- This gear takes the motor's torque in a robot servo and passes it to a smaller pinion on its own axis.
- Driving pinion: 12 teeth, module 0.5, 20 degrees, profile shift +0.3, hardened. Centre distance 13.75 mm, give or take 0.05 mm for the play in the motor's seat.
- Heights from the supporting shim's top: the driving pinion spans -0.2 to 4.8 mm, and another wheel sweeps over this one at 3.5 mm.
- The pinion it drives has a round seat of 7.03 mm, starting at height 0, made of ground tooth stumps. The two must turn as one.
- Motor: 0.105 N m at stall, 6,500 rpm free, both directions.
- Greased and enclosed. 1,500 a year.

The centre distance fixes the tooth count: 2 x 13.75 / 0.5 - 12 = 43. A profile shift of -0.3 balances the pinion's +0.3 and keeps that distance. Each tooth is thinned by 0.1 module, 0.05 mm, so the mesh doesn't bind when the motor sits a little close.

Stall puts 0.105 / 0.003 = 35 N on the teeth, which is little for steel. A width of 3 mm is enough and leaves 0.5 mm below the wheel that sweeps over it.

It runs at up to 1,800 rpm against a hardened pinion, so it is 42CrMo4 at 50 HRC. The blank is turned, then hobbed on its bore, and the bore is ground after hardening.

A 7 mm bore is 0.03 mm tight on the stumps. This press fit carries 0.105 x 43 / 12 = 0.38 N m and needs no key. The wheel is a plain disc with 0.3 mm chamfers, which lead the seat in.

The model, in FreeCAD:

```python
"""First wheel."""

import math
import FreeCAD as App
import Part
from FreeCAD import Vector

UP = Vector(0, 0, 1)


def toward(start, angle, distance):
    return start + Vector(distance * math.cos(math.radians(angle)), distance * math.sin(math.radians(angle)), 0)


PRESSURE_ANGLE = 20
SHIFT = -0.3  # plus on the pinions and minus on the wheels
MODULE = 0.5
WHEEL_TEETH = 43
THINNING = 0.1  # of each tooth, in modules, for backlash: most at the motor, whose nose has play in its seat, and least at the output
TIP_D = MODULE * (WHEEL_TEETH + 2 + 2 * SHIFT)
ROOT_D = MODULE * (WHEEL_TEETH - 2.5 + 2 * SHIFT)
WHEEL_W = 3
SEAT_D = 7
TOOTH_CHAMFER = 0.3


def tooth_gap():
    """The gap between two involute teeth, on +x, each flank drawn as two arcs."""
    angle = math.radians(PRESSURE_ANGLE)
    pitch_r = MODULE * WHEEL_TEETH / 2
    base_r, root_r = pitch_r * math.cos(angle), ROOT_D / 2
    half_tooth = MODULE * (math.pi / 2 + 2 * SHIFT * math.tan(angle) - THINNING) / (2 * pitch_r) + math.tan(angle) - angle
    low, high = max(base_r * 1.001, root_r + 0.4 * MODULE), TIP_D / 2 + 0.1 * MODULE
    radii = [low + (high - low) * (k / 4) ** 1.5 for k in range(5)]
    rolls = [math.acos(base_r / r) for r in radii]
    flank = [toward(Vector(0, 0, 0), math.degrees(math.pi / WHEEL_TEETH - half_tooth + math.tan(a) - a), r) for r, a in zip(radii, rolls)]
    other = [Vector(p.x, -p.y, 0) for p in flank]
    arcs = []
    for side in (flank, other):
        arcs.append(Part.Arc(*side[:3]))
        arcs.append(Part.Arc(*side[2:]))
    arcs.append(Part.Arc(flank[-1], Vector(high, 0, 0), other[-1]))
    arcs.append(Part.Arc(other[0], Vector(root_r, 0, 0), flank[0]))
    edges = Part.sortEdges([arc.toShape() for arc in arcs])[0]
    return Part.Face(Part.Wire(edges))


def wheel_blank(width, bore_d):
    """The turned wheel, from its (radius, z) corners."""
    tip, hole, c = TIP_D / 2, bore_d / 2, TOOTH_CHAMFER
    points = [(hole + c, 0), (tip - c, 0), (tip, c), (tip, width - c), (tip - c, width), (hole + c, width), (hole, width - c), (hole, c)]
    section = Part.Face(Part.makePolygon([Vector(r, 0, z) for r, z in points + points[:1]]))
    # the seam lies in a gap, so that it splits no tooth
    section.rotate(Vector(0, 0, 0), UP, 180 / WHEEL_TEETH)
    return section.revolve(Vector(0, 0, 0), UP, 360)


# a tooth stands on +x
gap = tooth_gap().extrude(UP * WHEEL_W)
gaps = [gap.rotated(Vector(0, 0, 0), UP, (k + 0.5) * 360 / WHEEL_TEETH) for k in range(WHEEL_TEETH)]

result = wheel_blank(WHEEL_W, SEAT_D).cut(gaps)
Part.show(result)
```
